A drone's spray lance swings through 105° on a bracket, and this part joins the lance tube to the pivot. Measure from the pivot, on the tube's axis. The tube is carbon fibre, 24 mm outside and 21 mm inside, and starts 58 mm out. The bracket's level underside is 17 mm above the axis, with a 1 mm friction washer below it and an M8 bolt through. Where the lance swings, the bracket ends within 46 mm of the pivot. At each end of the swing an 8 mm pin, which reaches 7.5 mm below that face, has its centre 26 mm out along the lance and 18.1 mm to the side. A 12 mm hose and two thin cables leave the tube and pass below the pivot. The lance weighs 0.6 kg, centred 0.5 m out, and is jolted at 2.5 g. Make 60,000 a year for left and right alike, wet with pesticide.

The jolt gives 0.6 × 24.5 × 0.5 = 7.4 N m at the pivot. A380, die-cast with one core for the tube, takes that in a small section and needs no machining at all; even the 8.4 mm bolt hole is cast. Bare A380 corrodes in pesticide, and faster where it touches carbon fibre. So the casting gets a conversion coat, and paint outside the socket, and the glue must fill the socket and cover the tube's end to keep the wet out.

A 6 mm tab, about 29 mm wide at the bolt, lies under the friction washer. Across its hole the stress is 7,400 / 125 mm³ = 59 MPa, before the side walls help. The tab's edges are also the stops: 26 mm out they stand 14 mm from the middle, where they meet the pins.

Two walls hang from the tab, nearly 20 mm apart. They stiffen it, shield the hose and leave room for the bolt's head. The socket grips 40 mm of tube with glue, and tapers from 24.8 to 24.1 mm to release the core. Behind it a 22 mm opening lets hose and cables out. The shape is symmetrical, so one mould serves both sides. The socket's back face leans 2° to release the mould's lower half. Above the tab, where the face stands 1.5 mm high, the same lean would catch the upper half by 0.05 mm. So from the tab's underside up it leans 2° the other way.

CAD program (build123d, mm):

```python
"""Lance root."""

import math
from build123d import *

SIDES = (1, -1)
DRAFT = 1


def sin(degrees):
    return math.sin(math.radians(degrees))


def tan(degrees):
    return math.tan(math.radians(degrees))


def rect(w, h, r=0, x=0, y=0):
    return [(x + i * w / 2, y + j * h / 2, r) for i, j in ((1, -1), (1, 1), (-1, 1), (-1, -1))]


def span(x0, x1, y0, y1, r=0):
    return rect(abs(x1 - x0), abs(y1 - y0), r, (x0 + x1) / 2, (y0 + y1) / 2)


def both_y(half):
    """An outline from its half on one side of the x axis."""
    return half + [(p[0], -p[1], *p[2:]) for p in half[::-1] if p[1]]


def inset(corners, by):
    """The outline of corners (x, y, radius), moved inward."""
    spots = [Vector(*c[:2]) for c in corners]
    hand = math.copysign(1, sum(a.cross(b).Z for a, b in zip(spots, spots[1:] + spots[:1])))
    moved = []
    for k, c in enumerate(corners):
        come, go = (spots[k] - spots[k - 1]).normalized(), (spots[(k + 1) % len(spots)] - spots[k]).normalized()
        spot = spots[k] + Vector(0, 0, hand).cross(come + go) * (by / (1 + come.dot(go)))
        radius = c[2] if len(c) > 2 else 0
        moved.append((spot.X, spot.Y, radius and max(radius - by * math.copysign(1, hand * come.cross(go).Z), 0.3)))
    return moved


HERE = Location()
ALONG_X = Plane.YZ.location  # sketch in y, z; depth along x
FACING = Plane.XZ.location  # sketch in x, z; depth along -y
LANCE_REACH = 632
LANCE_D = 24
LANCE_FACE = 17
LANCE_TUBE, ROOT_MOUTH = (58, LANCE_REACH - 197), 98


def outline(corners, z=0):
    """A closed sketch through corners (x, y) or (x, y, radius)."""
    spots, bends = [Vector(c[0], c[1], z) for c in corners], []
    for k, c in enumerate(corners):
        back, ahead = (spots[k - 1] - spots[k]).normalized(), (spots[(k + 1) % len(spots)] - spots[k]).normalized()
        radius, half = c[2] if len(c) > 2 else 0, back.get_angle(ahead) / 2
        crown = [spots[k] + (back + ahead).normalized() * (radius / sin(half) - radius)] if radius else []
        bends.append([spots[k] + back * (radius / tan(half)), *crown, spots[k] + ahead * (radius / tan(half))])
    edges = []
    for bend, following in zip(bends, bends[1:] + bends[:1]):
        if len(bend) == 3:
            edges.append(Edge.make_three_point_arc(*bend))
        if (following[0] - bend[-1]).length > 1e-6:
            edges.append(Edge.make_line(bend[-1], following[0]))
    return Wire(edges)


def prism(corners, z0, z1, draft=0):
    if not draft:
        return Solid.extrude(Face(outline(corners, z0)), (0, 0, z1 - z0))
    return Solid.make_loft([outline(corners, z0), outline(inset(corners, abs(z1 - z0) * tan(draft)), z1)], ruled=True)


def cone(d, z0, z1, draft=0):
    base, high = Plane((0, 0, z0), x_dir=(1, 0, 0), z_dir=(0, 0, z1 - z0)), abs(z1 - z0)
    return Solid.make_cone(d / 2, d / 2 - high * tan(draft), high, base) if draft else Solid.make_cylinder(d / 2, high, base)


def feature(solid, at=HERE, mode=Mode.ADD):
    """Adds a solid to the piece being built, at one place or a pattern of them."""
    add([place * solid for place in (at if isinstance(at, list) else [at])], mode=mode)


def pad(corners, z0, z1, draft=DRAFT, at=HERE):
    """Extrudes a sketch from z0 to z1; it narrows toward z1 by the draft."""
    feature(prism(corners, z0, z1, draft), at)


def pocket(corners, z0, z1, draft=DRAFT, at=HERE):
    feature(prism(corners, z0, z1, draft), at, Mode.SUBTRACT)


def recess(d, z0, z1, draft=DRAFT, at=HERE):
    feature(cone(d, z0, z1, draft), at, Mode.SUBTRACT)


def turned(profile, at=HERE, mode=Mode.ADD):
    """Revolves a profile of (radius, z) about z."""
    feature(Solid.revolve(FACING * Face(outline(profile)), 360, Axis.Z), at, mode)


with BuildPart() as root:
    turned([(0, 50), (17.5, 50), (17.5, ROOT_MOUTH - 14), (15, ROOT_MOUTH), (0, ROOT_MOUTH)], ALONG_X)
    pocket(span(40, LANCE_TUBE[0] - 2, -25, 25), -18, 18, 2)
    pocket(span(40, LANCE_TUBE[0] - 2, -25, 25), 18, LANCE_FACE - 7, 2)  # from the tab's underside up, releases the mould's upper half
    pad(both_y([(-15, 15, 13), (LANCE_TUBE[0] + 12, 13)]), LANCE_FACE - 7, LANCE_FACE - 1, 2)
    for side in SIDES:
        pad(span(-3, LANCE_TUBE[0] + 4, side * 9.9, side * 13), LANCE_FACE - 6, -15)  # shields the hose
    recess(LANCE_D + 0.8, ROOT_MOUTH, LANCE_TUBE[0], 0.52, ALONG_X)
    recess(22, LANCE_TUBE[0], LANCE_TUBE[0] - 4, 2, ALONG_X)
    recess(8.4, LANCE_FACE - 1, LANCE_FACE - 7, 1)

result = root.part
```
